- Purpose: joins two spars and two motor plates at the centre of a drone's tail pod.
- Datum: the pod's upright axis, at mid height.
- Spars: round, 25 mm outside, level. Their axes pass 23.3 mm left and right of the datum and spread forward by 17° each. They end 13 mm behind those two points.
- Motor plates: level, 44 mm square, with facing sides 42 mm apart. Four M3 bolts run through both, 23.3 mm in front of, behind, left and right of the axis. The side bolts therefore cross the spars.
- Load: 106 N upward along the axis, and up to 2.2 N m about it when one motor pulls alone.
- Room: a circle of 96 mm diameter.
- Open to rain and to the propellers' air.
- 50 needed each year.

Two angled bores and four bolt seats must agree in one piece, or the rotors tilt. I mill it from a block of aluminium 6061-T6, from both sides, and bore each socket on an angle plate. It is anodised black against rain.

The sockets are 25.1 mm wide and 29 mm deep, with a 0.5 mm chamfer at the mouth. The 0.1 mm of play takes adhesive, and the side bolts lock the spars.

The body is 29.1 mm high, which leaves 2 mm above and below the bores. That is enough: at its mouth a socket sees only 53 N × 16 mm = 0.85 N m.

Only four bosses of 8 mm rise to the full 42 mm, so the plates rest right at their bolts and the rest stays light. A 20 mm window between the sockets removes more metal and leaves 1.5 mm to each bore. The whole is about 84 mm wide and clears the pod.

The part in CadQuery (millimetres):

```python
"""Tail hub."""

import math
import cadquery as cq

SWEEP = 17  # of each spar from y, which points forward
SPAR_D = 25
CLAMP_H = 21
CLAMP_BOLT = 16.5
BOLT_R = CLAMP_BOLT * math.sqrt(2)  # the four bolts of a pod
TAIL_SPAR = (-13, 389)
M3_CLEAR = 3.4
SPAR_BORE, HUB_WALL, HUB_REACH, HUB_BOSS, HUB_CHAMFER = SPAR_D + 0.1, 2, 16, 8, 0.5
HUB_WINDOW = (20, 6)  # between the sockets: diameter, and how far ahead of the pod's axis


def both_sides(half):
    """A symmetric anticlockwise outline from its +x half, given from rear to front."""
    return half + [(-p[0], *p[1:]) for p in half[::-1]]


def outline(points):
    """A polygon; a corner's third number is its radius."""
    corners = [p[:2] for p in points]
    sketch = cq.Sketch().polygon(corners + corners[:1])
    for x, y, r in points:
        sketch = sketch.vertices(cq.selectors.NearestToPointSelector((x, y, 0))).fillet(r).reset()
    return sketch


def spot(place, *point):
    return (place * cq.Location(point)).toTuple()[0]


HUB_HALF = SPAR_BORE / 2 + HUB_WALL
HUB_SOCKETS = [cq.Location((s * BOLT_R, 0, 0), (0, 0, 1), 90 - s * SWEEP) for s in (1, -1)]
HUB_BOLTS = [(BOLT_R, 0), (0, BOLT_R), (-BOLT_R, 0), (0, -BOLT_R)]


def hub_outline():
    rear = TAIL_SPAR[0] - HUB_WALL
    corner = [spot(HUB_SOCKETS[0], u, v, 0)[:2] for u, v in ((rear, HUB_HALF - 3), (rear, -HUB_HALF), (HUB_REACH, -HUB_HALF), (HUB_REACH, HUB_HALF))]
    end = BOLT_R + HUB_BOSS / 2 + 0.5
    return outline(both_sides([(4.5, -end, 4), (4.5, corner[0][1], 3.2), (*corner[1], 1), (*corner[2], 1), (*corner[3], 0.5), (4.5, corner[3][1] - 1, 3.2), (4.5, end, 4)]))


# a spar's socket with its chamfered mouth, along x
bore_r = SPAR_BORE / 2
socket_cut = (
    cq.Workplane("XY")
    .polyline([
        (TAIL_SPAR[0], 0),
        (TAIL_SPAR[0], bore_r),
        (HUB_REACH - HUB_CHAMFER, bore_r),
        (HUB_REACH, bore_r + HUB_CHAMFER),
        (HUB_REACH, bore_r),
        (TAIL_SPAR[0] + 50, bore_r),
        (TAIL_SPAR[0] + 50, 0),
    ])
    .close()
    .revolve(360, (0, 0, 0), (1, 0, 0))
    .val()
)

# joins the two spars, between the tail's two motor plates
hub = cq.Workplane("XY").placeSketch(hub_outline()).extrude(HUB_HALF, both=True)
bosses = cq.Workplane("XY").pushPoints(HUB_BOLTS).circle(HUB_BOSS / 2).extrude(CLAMP_H, both=True)
bolt_holes = cq.Workplane("XY").pushPoints(HUB_BOLTS).circle(M3_CLEAR / 2).extrude(CLAMP_H, both=True)
window = cq.Workplane("XY").center(0, HUB_WINDOW[1]).circle(HUB_WINDOW[0] / 2).extrude(CLAMP_H, both=True)
hub = hub.union(bosses).cut(bolt_holes).cut(window)
for socket in HUB_SOCKETS:
    hub = hub.cut(cq.Workplane(obj=socket_cut.moved(socket)))

result = hub
```
